Inside a painted, welded steel base, an air filter and regulator unit has to hang beside a corner post. The unit is 110 mm wide, 170 high and 80 deep, weighs 1.3 kg, and has a fixing tab for an M4 screw above and below, 184 mm apart. Its centre line must be 152 mm from the post's face, directly under the air inlet, and its back must be upright and square to that face. The post is 60 mm square tube with a 4 mm wall. Behind the unit's back there are 32 mm to the outer skin. The yearly need is 20.

A flat plate standing edge-on to the post is the simplest arm: 4 mm S235, 212 x 210 mm, laser-cut and welded along its 210 mm edge. It is coated with the base. In the plane of the plate the weight gives 13 N at 152 mm, or 2 N m, which is next to nothing on a section 210 mm tall. The unit's depth adds a twist of 13 x 40, or 0.5 N m.

The height covers both tabs, and the free edge ends 5 mm beyond the unit's side. Two M4 threads are cut straight into the plate. The 4 mm thickness gives them enough turns for this load, and no nut has to be held in the narrow gap behind. No fold is needed, as the weld holds the plate upright.

The model, in CadQuery:

```python
"""Air bracket. The origin is on the unit's centre line, midway between its screws, on the face that carries it; y is up, z points to the unit, and the post's face is at x = 152."""

import cadquery as cq

DEPTH = 1300
TUBE = 60
INSIDE_Y = DEPTH / 2 - TUBE
AIR_INLET_AT = (-438, 720)
AIR_UNIT, AIR_BRACKET_T = (110, 170, 80), 4
AIR_BRACKET = ((-60, INSIDE_Y + AIR_INLET_AT[0]), (-105, 105))

xs, ys = AIR_BRACKET
tab_y = AIR_UNIT[1] / 2 + 7

result = (
    cq.Workplane("XY", origin=(xs[0], ys[0], -AIR_BRACKET_T))
    .box(xs[1] - xs[0], ys[1] - ys[0], AIR_BRACKET_T, centered=False)
    .edges("|Z")
    .fillet(3)
    .faces(">Z")
    .workplane(origin=(0, 0, 0))
    .pushPoints([(0, -tab_y), (0, tab_y)])
    .hole(4)
)
```
